The sensor pod on a cleaning robot's front needs a dark face that hides the gaps round its sensors without blocking their view. It goes into a recess 176 × 46 mm with 22.5 mm corners, 2 mm deep. From the recess's centre, a depth camera with a round-ended front of 80 × 18 mm sits in the middle, and two 14 mm ultrasonic sensors sit 60 mm to each side, all with their fronts within 0.5 mm of the recess's floor. It is wiped daily with mild cleaner and carries no load. One pod per machine makes 300 a year.

The sensors need openings, not a window: ultrasound doesn't pass a closed sheet, and a pane in front of the camera could reflect. So the face is a flat plate with three holes.

Opaque black acrylic, 3 mm thick, is dark right through and needs no paint. Smoked sheet is see-through, and would show the glue and the silver pod behind it. A laser cuts the outline and holes with clean edges and no tool. The outline is 175.7 × 45.7 mm, 0.15 mm clear all round for glueing in, and the face stands 1 mm proud of the pod.

The camera's hole is 82 × 20 mm and the others are 16 mm, each 1 mm clear of its sensor. Straight walls 3 mm deep could disturb the ultrasonic sensors' wide beams. A router therefore bevels each hole by 2 mm at 45° from the front, which leaves only 1 mm of straight edge beside the sensors.

The face alone can't hide the gaps: a ring 1 mm wide stays open round each sensor, and a silver pod would show in it. Smaller holes that lap over the sensors would close the ring, but could foul a front that stands 0.5 mm above the recess's floor. The pod's designer is therefore asked to have that floor painted matt black for 3 mm round each sensor. This is done before the sensors and the face go in, with the sensors' openings plugged so that no paint narrows them. With the face 0.15 mm to one side the ring is 1.15 mm at its widest, so the paint covers it and it looks as dark as the face.

CAD program (FreeCAD, mm):

```python
"""Pod face."""

import FreeCAD as App
import Part
from FreeCAD import Vector

WALL = 3
POD_W = 182
POD_FACE_H = 52
FACE_BEVEL = 2
CAMERA = (80, 18, 16)
SONAR_D = 14
SONAR_X = 60


def window(u0, u1, v0, v1, r):
    """A rectangular face with rounded corners."""
    up = Vector(0, 0, 1)
    return Part.Face(Part.Wire([
        Part.makeLine(Vector(u0 + r, v0, 0), Vector(u1 - r, v0, 0)),
        Part.makeCircle(r, Vector(u1 - r, v0 + r, 0), up, 270, 360),
        Part.makeLine(Vector(u1, v0 + r, 0), Vector(u1, v1 - r, 0)),
        Part.makeCircle(r, Vector(u1 - r, v1 - r, 0), up, 0, 90),
        Part.makeLine(Vector(u1 - r, v1, 0), Vector(u0 + r, v1, 0)),
        Part.makeCircle(r, Vector(u0 + r, v1 - r, 0), up, 90, 180),
        Part.makeLine(Vector(u0, v1 - r, 0), Vector(u0, v0 + r, 0)),
        Part.makeCircle(r, Vector(u0 + r, v0 + r, 0), up, 180, 270),
    ]))


def rounds(spots, d):
    return [Part.Face(Part.Wire(Part.makeCircle(d / 2, Vector(x, y, 0)))) for x, y in spots]


def obround(length, width):
    return window(-length / 2, length / 2, -width / 2, width / 2, width / 2 - 0.05)


SIDES = (-1, 1)


def pod_face(grow=0):
    u = POD_W / 2 + grow
    v = POD_FACE_H / 2 + grow
    return window(-u, u, -v, v, POD_FACE_H / 2 - 0.5 + grow)


def pod_face_windows():
    return [obround(CAMERA[0] + 2, CAMERA[1] + 2), *rounds([(s * SONAR_X, 0) for s in SIDES], SONAR_D + 2)]


bevel = FACE_BEVEL

face = pod_face(-3.15).extrude(Vector(0, 0, WALL))
for opening in pod_face_windows():
    face = face.cut(opening.extrude(Vector(0, 0, WALL)))

if bevel:
    top = max(face.Faces, key=lambda f: f.CenterOfMass.z)
    inner_wires = [w for w in top.Wires if not w.isSame(top.OuterWire)]
    face = face.makeChamfer(bevel, [e for wire in inner_wires for e in wire.Edges])

result = face
Part.show(result)
```
